- Holds a satellite receiver on the roof of a drone's battery bay.
- Receiver: 4.9 g, with a flat metal shield 16 x 16 mm underneath.
- Roof: has a window 10 x 8 mm centred under the receiver. The level seat round the window will follow this piece's outline.
- Headroom: the receiver is 6 mm high, and the cover's inside is 9 mm above the roof.
- Rotor vibration at about 97 Hz; occasional hard landings.
- It must hold without screws or wet glue.
- Wanted: 30,000 a year.

A soft pad with adhesive does the whole job: it fastens the receiver and takes up small unevenness between shield and roof. I cut it from adhesive foam tape on a steel-rule die, which is a cheap tool for a flat outline.

The pad is 16 x 14 mm, so it stays under the shield and overlaps the window by 3 mm on every side. That leaves about 144 mm² bonded to the roof. In a 50 g knock the receiver pulls with 2.4 N, or 0.017 MPa on that area. At 1 mm thick, the pad and receiver together stand 7 mm high, 2 mm under the cover. The corners have a radius of about 1.5 mm.

CAD program (FreeCAD, mm):

```python
"""Satellite pad."""

import FreeCAD as App
import Part
from FreeCAD import Vector

GPS_PAD = 1.0

pad = Part.makeBox(16, 14, GPS_PAD, Vector(-8, -7, 0))
corners = [e for e in pad.Edges if e.BoundBox.ZLength > GPS_PAD / 2]
pad = pad.makeFillet(1.5, corners)

result = pad
Part.show(result)
```
